Floor plate of a small ROV's frame. Datum: its centre, x aft, top face z = 0, mm.

Above:
- aluminium hull: M5 at x -180, -50, 80, 190, y ±59; fixed at x 80
- four 6 mm pillars, inner radius 74 about (±173, ±118), aimed 47° from x, spanning 60°, screws ±22.5°
- 3 mm guide walls, middle lines from (±181, ±68) round corners at (±176, ±95), radius 14, and (0, ±197), radius 70, so they cross x 0 at y ±186
- struts, 15.9 x 5.5, at (±186, ±134), parallel to walls, M3 at (±182, ±136.5)
- ducts, 82/87 diameter, at (0, ±126), 9 mm ribs to x ±50.5, screws x ±46
- 28 mm lamps, axes y ±101, z 0, backs x -226; screws x -219, y ±80, ±122
- 4 mm guard rods, bow edge, y ±66

Below: M5 posts at x ±115, ±190, y 0; ballast on M4, y ±22.

Thruster plugs pass near (±149, ±131). Each lifting hand pulls 100 N. Seawater, sun, 30 K swings. Forty yearly.

So many neighbours meet here that one flat sheet, routed in a single setting and then drilled in its edges, is the simplest way to keep them in place. HDPE doesn't corrode and just floats, so the plate costs no lift. The sheet must be a UV-stabilised marine grade, as plain HDPE turns brittle in the sun. At 10 mm it has depth for 3 mm grooves under walls and ducts, 7 mm pockets under the struts, and screws and guard rods in its edges.

HDPE expands roughly 0.12 mm per metre and kelvin more than the hull. From x = 80 to x = -180 that makes 260 x 30 x 0.00012 = 0.9 mm. Only the two holes at x = 80 are round; the other six are slots 7.5 mm long.

Round-ended slots of 36 x 24 mm pass the plugs, 82 mm wells pass the vertical thrusters' water, and four hatches drain the frame. The bow is slotted 29 mm wide, so each lamp sits half sunk in the plate. Extra pairs of ballast holes allow the trim to be changed.

The model, in FreeCAD:

```python
"""Bottom plate, drawn with its underside on z = 0: the brief's z = 0, the top face, is z = 10 here."""

import math
import FreeCAD as App
import Part
from FreeCAD import Vector

SIDES = (-1, 1)  # port, starboard; or bow, stern
CORNERS = [(end, side) for end in SIDES for side in SIDES]
CLEAR = {2: 2.4, 2.5: 2.9, 3: 3.4, 4: 4.5, 5: 5.5}  # clearance holes
SINK = 2.24  # an ISO 10642 head is this many diameters across


def cos(angle):
    return math.cos(math.radians(angle))


def sin(angle):
    return math.sin(math.radians(angle))


PLATE_T = 10
PLATE_PLAN = [(233, 42, 50), (263.5, 75, 10), (239, 194, 80), (80, 203.5, 30), (48, 193, 60)]
PILLAR_R, PILLAR_T = PLATE_PLAN[2][2], 6
PILLAR_AIM, PILLAR_HALF, PILLAR_SCREW = 47, 30, 22.5  # degrees about the corner's centre
PILLAR_PILOT = 2.7
TAPPING_HOLE, PILOT_D, PILOT_DEPTH = 4.3, 3, 16  # for 3.9 mm thread-forming screws; the depth is for the pillars' 3.5 mm ones
SEAT_PLAY, SEAT_RELIEF = 0.3, 4  # the pillars' seats have a relief in each corner
WALL_T, GROOVE_DEPTH, GROOVE_PLAY = 3, 3, 0.3  # guide walls and ducts stand in the plate
POD_ANGLE = 30  # of the level thrusters and the guide walls, from x
WALL_APEX, WALL_APEX_R, WALL_KNEE, WALL_KNEE_R, WALL_END = 197, 70, 176, 14, (181, 68)  # the wall's middle line
LEAD_SLOT_AT, LEAD_SLOT = (149, 131), (36, 24)  # at the walls' feet: leads go down into the keel here, and their plugs pass
GUARD_FOOT = 66
GUARD_GRIP = 16
GUARD_HOLE, GUARD_LOCK = 4.1, 6  # a guard slides out to free the front lid; a set screw meets each leg so far in
LOCK_WAY = 19
HULL_SCREW_Y, ANCHOR_X = 59, 80  # the screws enter the hull's corners, and the third pair fixes the plate
HULL_SCREWS = [(x, side * HULL_SCREW_Y) for x in (-180, -50, ANCHOR_X, 190) for side in SIDES]
HULL_SLOT = 7.5  # the plate is fixed at ANCHOR_X, and slides on the other screws as it warms
HATCHES, HATCH = [(end * 96, side * 93) for end, side in CORNERS], (56, 42, 10)  # drains, and the way of the vertical pods' leads
POST_X = 152.5
POST_PITCH = 75
POSTS = [(end * POST_X + way * POST_PITCH / 2, 0) for end, way in CORNERS]
BALLAST_HOLES = 44
TRIM_STATIONS = (-168, -141, -26, 2, -82, -54, 30, 58)
POD_TIP = (110, 178)
Z_STRUT = 83
STRUT_CHORD = 15.875
STRUT_T = 5.5
STRUT_MIDDLE = 88
STRUT_SUNK = 7
STRUT_PLAY = 0.1
WELL_Y, WELL_D, DUCT_T, RIB_W, RIB_R, RIB_SCREWS = 126, 82, 2.5, 9, 50.5, 46  # vertical thrusters
LAMP_Y = 101
LAMP_BACK = -226
LAMP_SLOT, LAMP_SLOT_END = 29, -211
HOLDER_EARS = 21
HOLDER_L = 14


def corner_centre(before, corner, after):
    a, b = [(Vector(*p[:2]) - Vector(*corner[:2])).normalize() for p in (before, after)]
    return Vector(*corner[:2]) + (a + b).normalize() * (corner[2] / math.sin(a.getAngle(b) / 2))


def corner_arc(before, corner, after):
    """The start, middle and end of a rounded corner."""
    point, centre = Vector(*corner[:2]), corner_centre(before, corner, after)
    a, b = [(Vector(*p[:2]) - point).normalize() for p in (before, after)]
    reach = (centre - point).dot(a)
    return point + a * reach, centre + (point - centre).normalize() * corner[2], point + b * reach


def rounded(corners, close=True):
    """An outline through (x, y, corner radius); an open one keeps its two ends."""
    if close:
        corners = corners[-1:] + corners + corners[:1]
    arcs = [corner_arc(*corners[i:i + 3]) for i in range(len(corners) - 2)]
    last = arcs[-1][2] if close else Vector(*corners[0][:2])
    edges = []
    for start, middle, end in arcs:
        edges.append(Part.LineSegment(last, start).toShape())
        edges.append(Part.Arc(start, middle, end).toShape())
        last = end
    if not close:
        edges.append(Part.LineSegment(last, Vector(*corners[-1][:2])).toShape())
    return Part.Wire(edges)


def four_ways(quarter):
    half = quarter + [(-x, y, r) for x, y, r in quarter[::-1]]
    return half + [(x, -y, r) for x, y, r in half[::-1]]


def rounded_rectangle(length, width, radius):
    return rounded(four_ways([(length / 2, width / 2, radius)]))


def slot(length, width):
    """A slot along x, with its overall length."""
    r = width / 2
    x = length / 2 - r
    return Part.Wire([
        Part.LineSegment(Vector(-x, -r, 0), Vector(x, -r, 0)).toShape(),
        Part.Arc(Vector(x, -r, 0), Vector(x + r, 0, 0), Vector(x, r, 0)).toShape(),
        Part.LineSegment(Vector(x, r, 0), Vector(-x, r, 0)).toShape(),
        Part.Arc(Vector(-x, r, 0), Vector(-x - r, 0, 0), Vector(-x, -r, 0)).toShape(),
    ])


def pocket(outline, depth=PLATE_T):
    """The room under an outline on the plate's top face."""
    return Part.Face(outline).extrude(Vector(0, 0, depth)).translated(Vector(0, 0, PLATE_T - depth))


def placed(shape, x, y, angle=0):
    return shape.transformed(App.Placement(Vector(x, y, 0), App.Rotation(Vector(0, 0, 1), angle)).toMatrix())


def on_pod(end, side, z):
    return end * (POD_TIP[0] + z * cos(POD_ANGLE)), side * (POD_TIP[1] - z * sin(POD_ANGLE))


PILLAR_CENTRE = corner_centre(*PLATE_PLAN[1:4])
PILLAR_PLACES = [(end * PILLAR_CENTRE.x, side * PILLAR_CENTRE.y, math.degrees(math.atan2(side * sin(PILLAR_AIM), end * cos(PILLAR_AIM)))) for end, side in CORNERS]
BAY = (Vector(*PLATE_PLAN[1][:2]) - Vector(*PLATE_PLAN[0][:2])).normalize()  # along the side of the bow bay
WALL_KNEE_Y = WALL_APEX - WALL_KNEE * sin(POD_ANGLE) / cos(POD_ANGLE)
WALL_LINE = [(-WALL_END[0], WALL_END[1], 0), (-WALL_KNEE, WALL_KNEE_Y, WALL_KNEE_R), (0, WALL_APEX, WALL_APEX_R), (WALL_KNEE, WALL_KNEE_Y, WALL_KNEE_R), (WALL_END[0], WALL_END[1], 0)]

STRUT_SCREWS = [on_pod(end, side, Z_STRUT) for end, side in CORNERS]
WELLS = [(0, side * WELL_Y) for side in SIDES]
DUCT_FEET = [(end * RIB_SCREWS, y) for _, y in WELLS for end in SIDES]
LEAD_SLOTS = [(end * LEAD_SLOT_AT[0], side * LEAD_SLOT_AT[1], -end * side * POD_ANGLE) for end, side in CORNERS]
FIXED_SCREWS = [p for p in HULL_SCREWS if p[0] == ANCHOR_X]
SLIDING_SCREWS = [p for p in HULL_SCREWS if p[0] != ANCHOR_X]
LAMP_EARS = [(LAMP_BACK + HOLDER_L / 2, side * LAMP_Y + way * HOLDER_EARS) for side in SIDES for way in SIDES]
TRIM_HOLES = [(x, side * BALLAST_HOLES / 2) for x in TRIM_STATIONS for side in SIDES]


def plate_outline():
    """The plate's plan, with a seat for a pillar at each corner."""
    inner, half = PILLAR_R - PILLAR_T, PILLAR_HALF + math.degrees(SEAT_PLAY / PILLAR_R)
    x, y = 2 * PILLAR_R * cos(half), 2 * PILLAR_R * sin(half)
    seat = pocket(Part.makePolygon([Vector(0, 0, 0), Vector(x, -y, 0), Vector(x, y, 0), Vector(0, 0, 0)]))
    seat = seat.cut(Part.makeCylinder(inner, PLATE_T))
    for way in SIDES:
        relief = Part.makeCylinder(SEAT_RELIEF / 2, PLATE_T, Vector(inner + 0.6, -way * SEAT_RELIEF * 0.4, 0))
        seat = seat.fuse(placed(relief, 0, 0, way * half))
    seat = seat.removeSplitter()
    return pocket(rounded(four_ways(PLATE_PLAN))).cut([placed(seat, *place) for place in PILLAR_PLACES])


def wall_grooves():
    line = rounded(WALL_LINE, close=False)
    groove = pocket(line.makeOffset2D(WALL_T / 2 + GROOVE_PLAY).Wires[0], GROOVE_DEPTH)
    return [groove, placed(groove, 0, 0, 180)]


def duct_seats(reach, corner):
    """The room for each duct, with its ribs so far out."""
    ring = Part.makeCylinder(WELL_D / 2 + DUCT_T + GROOVE_PLAY, GROOVE_DEPTH, Vector(0, 0, PLATE_T - GROOVE_DEPTH))
    ribs = pocket(rounded_rectangle(2 * (reach + GROOVE_PLAY), RIB_W + 2 * GROOVE_PLAY, corner), GROOVE_DEPTH)
    seat = ring.fuse(ribs).removeSplitter()
    return [placed(seat, *well) for well in WELLS]


def strut_seats():
    seat = pocket(slot(STRUT_CHORD + 2 * STRUT_PLAY, STRUT_T + 2 * STRUT_PLAY), STRUT_SUNK)
    return [placed(seat, *on_pod(end, side, STRUT_MIDDLE), -end * side * POD_ANGLE) for end, side in CORNERS]


def hull_slots():
    return [placed(pocket(slot(HULL_SLOT, CLEAR[5])), *screw) for screw in SLIDING_SCREWS]


def hatches():
    return [placed(pocket(rounded_rectangle(*HATCH)), *hatch) for hatch in HATCHES]


def post_holes():
    holes = []
    r, sink = CLEAR[5] / 2, SINK * 5 / 2
    for x, y in POSTS:
        hole = Part.makeCylinder(r, PLATE_T, Vector(x, y, 0))
        holes.append(hole.fuse(Part.makeCone(sink, r, sink - r, Vector(x, y, PLATE_T), Vector(0, 0, -1))))
    return holes


def edge_holes():
    """The holes for the pillars' screws, the guards' legs and their set screws."""
    holes = []
    pilot = Part.makeCylinder(PILLAR_PILOT / 2, PILLAR_T + PILOT_DEPTH, Vector(PILLAR_R, 0, PLATE_T / 2), Vector(-1, 0, 0))
    for x, y, angle in PILLAR_PLACES:
        holes += [placed(pilot, x, y, angle + way * PILLAR_SCREW) for way in SIDES]
    for side in SIDES:
        foot = Vector(-PLATE_PLAN[0][0] - BAY.x / BAY.y * (GUARD_FOOT - PLATE_PLAN[0][1]), side * GUARD_FOOT, PLATE_T / 2)
        inward = Vector(BAY.y, side * BAY.x, 0)
        holes.append(Part.makeCylinder(GUARD_HOLE / 2, GUARD_GRIP, foot, inward))
        holes.append(Part.makeCylinder(3 / 2, LOCK_WAY, foot + inward * GUARD_LOCK, Vector(-BAY.x, side * BAY.y, 0)))
    return holes


def plate_blank():
    """The outline with wall grooves, hatches, hull slots, post holes and edge holes; the face that looks into the frame is on top."""
    plate = plate_outline()
    for tools in (wall_grooves(), hatches() + hull_slots(), post_holes()):
        plate = plate.cut(tools)
    for hole in edge_holes():
        plate = plate.cut(hole)
    return plate


def lamp_slots():
    lamp = pocket(rounded_rectangle(70, LAMP_SLOT, 4))
    return [placed(lamp, LAMP_SLOT_END - 70 / 2, side * LAMP_Y) for side in SIDES]


def lead_slots():
    return [placed(pocket(slot(*LEAD_SLOT)), *place) for place in LEAD_SLOTS]


plate = plate_blank()
for tools in (lamp_slots() + lead_slots(), duct_seats(RIB_R, 1.8), strut_seats()):
    plate = plate.cut(tools)
for places, d in ((WELLS, WELL_D), (FIXED_SCREWS, CLEAR[5]), (DUCT_FEET, TAPPING_HOLE), (STRUT_SCREWS, CLEAR[3]), (LAMP_EARS, PILOT_D), (TRIM_HOLES, 4)):
    plate = plate.cut([Part.makeCylinder(d / 2, PLATE_T, Vector(x, y, 0)) for x, y in places])

result = plate.removeSplitter()
Part.show(result)
```
